Upper half of the hand knob on a breaker's switch handle, in a plug-in feeder unit for control cabinets.

Distances in mm from the lever's shoulder, on its centre line.
- The lever's end is flat steel, 2.5 thick, standing on edge. A neck 9 high runs 6 out from the shoulder, then a head 13 high runs 5 further.
- The lower half meets this one at the lever's centre line and will be made to match.
- A hand puts 150 N on the knob, up or down. It must not pull off.
- At OFF the lever slopes 35° down toward the front. The cabinet door turns about an upright axis 22.5 left of the lever's middle and 20.4 behind the shoulder. Its window must swing over the knob: the near edge lies 15 right of that axis with the door shut, and the far edge sweeps at radius 66.
- Indoor air up to 40 °C; 3,000 a year.

The door decides the shape. Its window's near edge is only 22.5 − 15 = 7.5 mm left of the lever. The knob is about 28 mm wide, so centred on the lever it would reach 14 mm and catch the door. I set it 7.2 mm to the right, where it reaches 6.6. It narrows toward the nose, which keeps its right side inside the far edge's sweep.

It is injection moulded in PA6 and parted at the lever's centre line, so the pocket for the lever draws straight out without side cores. The pocket closes behind the 2 mm shoulders of the lever's head, and these keep the knob from pulling off.

Walls are about 2 mm, and the block round the pocket is cored so that it does not sink. A 4 mm rivet, 16 mm from the foot, passes through a post that reaches the seam; it clamps post on post and does not squeeze the hollow skin. Its head lies in a recess, clear of the hand.

The part in FreeCAD (millimetres):

```python
"""Knob top. About the middle of its foot; z = 0 is the seam."""

import math

import FreeCAD as App
import Part
from FreeCAD import Vector


def mirrored(*half):
    return *[(-p[0], *p[1:]) for p in half[::-1]], *half


LINK = 2.5
DRAFT = 0.6
KNOB_LENGTH = 35
KNOB_HALF = 13
KNOB_SET = 7.2
KNOB_RIVET = 16
KNOB_GRIP = 20


def outline(*points, z=0):
    """A polygon at height z; a third number rounds that corner."""
    corners = [Vector(p[0], p[1], z) for p in points]
    ends, arcs = [], []
    for i, p in enumerate(points):
        r = p[2] if len(p) > 2 else 0
        corner = corners[i]
        before = (corners[i - 1] - corner).normalize()
        after = (corners[(i + 1) % len(corners)] - corner).normalize()
        half = before.getAngle(after) / 2
        start = corner + before * (r / math.tan(half))
        end = corner + after * (r / math.tan(half))
        ends.append((start, end))
        if r:
            middle = corner + (before + after).normalize() * (r / math.sin(half) - r)
            arcs.append([Part.Arc(start, middle, end).toShape()])
        else:
            arcs.append([])
    edges = []
    for i, arc in enumerate(arcs):
        edges.append(Part.LineSegment(ends[i - 1][1], ends[i][0]).toShape())
        edges += arc
    return Part.Wire(edges)


def rect(u0, u1, v0, v1, z, r=0):
    return outline(*[(u, v, r) if r else (u, v) for u, v in ((u0, v0), (u1, v0), (u1, v1), (u0, v1))], z=z)


def drafted(a, b, u0, u1, v0, v1, draft=DRAFT, r=0):
    """A moulded block or pocket that has these sizes and corners of radius r at a, and narrows toward b."""
    t = abs(b - a) * math.tan(math.radians(draft))
    foot = rect(u0, u1, v0, v1, a, r)
    tip = rect(u0 + t, u1 - t, v0 + t, v1 - t, b, r - t if r else 0)
    return Part.makeLoft([foot, tip], True, True)


def cone(a, b, d, centre, draft=DRAFT):
    """A moulded boss or cored hole, d across at a, that narrows toward b."""
    height = abs(b - a)
    tip = d / 2 - height * math.tan(math.radians(draft))
    return Part.makeCone(d / 2, tip, height, centre + Vector(0, 0, a), Vector(0, 0, b - a))


def spun(*profile):
    """Revolves a profile of (radius, z) about z."""
    face = Part.Face(outline(*profile)).rotated(Vector(0, 0, 0), Vector(1, 0, 0), 90)
    return face.revolve(Vector(0, 0, 0), Vector(0, 0, 1), 360)


def lever_tip(play=0):
    """Half of the barbed end that the knob closes on, from the knob's foot outward."""
    return [(0, 4.5 + play), (-6 + play, 4.5 + play), (-6 + play, 6.5 + play), (-11 - play, 6.5 + play)]


def knob_section(z, foot, nose, back, front, r):
    """At height z: half widths at foot and nose, how far these have come in, and the radius of the foot's corners."""
    waist = ((foot + nose) / 2 + 1.2, -KNOB_LENGTH / 2, 30)
    return outline(*mirrored((foot, -back, r), waist, (nose, front - KNOB_LENGTH, nose)), z=z)


def knob_loft(sections):
    return Part.makeLoft([knob_section(*sizes) for sizes in sections], True, False, False, 8)


def round_top(shape, z, r):
    """Rounds the rim of the flat top at height z."""
    return shape.makeFillet(r, [e for e in shape.Edges if e.CenterOfMass.z > z - 0.01])


outside = [(0, 14.8, 6, 0, 0, 5), (5.5, 14.4, 5.8, 0.4, 1.5, 5), (10.5, 12.9, 5.3, 1.9, 5.2, 4.5), (KNOB_HALF, 9.2, 4.6, 4.5, 9.5, 4)]
inside = [(0, 12.7, 4.1, 2.2, 2.2, 3), (5, 12.2, 3.9, 2.6, 3.7, 3), (10.6, 9.5, 3, 4.4, 8.4, 3)]
(_, neck), _, (barb, head), (end, _) = lever_tip(0.05)
x0, x1, rivet = -KNOB_SET - LINK / 2 - 0.1, -KNOB_SET + LINK / 2 + 0.1, Vector(0, -KNOB_RIVET, 0)

boss = spun((0, 0), (3.7, 0), (3.8, 6.5, 2), (6.8, 10.7, 2), (9, 10.7), (9, KNOB_HALF), (0, KNOB_HALF))

hollow = round_top(knob_loft(inside), inside[-1][0], 1.5)
hollow = hollow.cut(drafted(KNOB_HALF, 0, x0 - 1.4, x1 + 1.4, end - 1.3, 0, r=1.5))
hollow = hollow.cut(boss.translated(rivet))

pockets = [
    drafted(0, neck, x0, x1, barb - 1, 1),
    drafted(0, head, x0, x1, end - 0.1, barb + 0.1),
]
for y0, y1, z in ((end + 1.5, barb + 0.1, 10.6), (barb + 1.7, -2.6, 8.5)):
    pockets.append(round_top(drafted(0, z, x0, x1, y0, y1, r=0.7), z, 0.5))
socket = pockets[0].multiFuse(pockets[1:]).removeSplitter()

grip = cone(KNOB_HALF + 1, KNOB_GRIP / 2, 9.6, rivet, 3)
grip = grip.makeFillet(1, [e for e in grip.Edges if e.CenterOfMass.z < KNOB_GRIP / 2 + 0.01])

p = knob_loft(outside).cut(hollow)
p = p.cut(socket)
p = p.cut(grip)
p = p.cut(cone(KNOB_HALF, 0, 4.4, rivet))

result = p
Part.show(result)
```
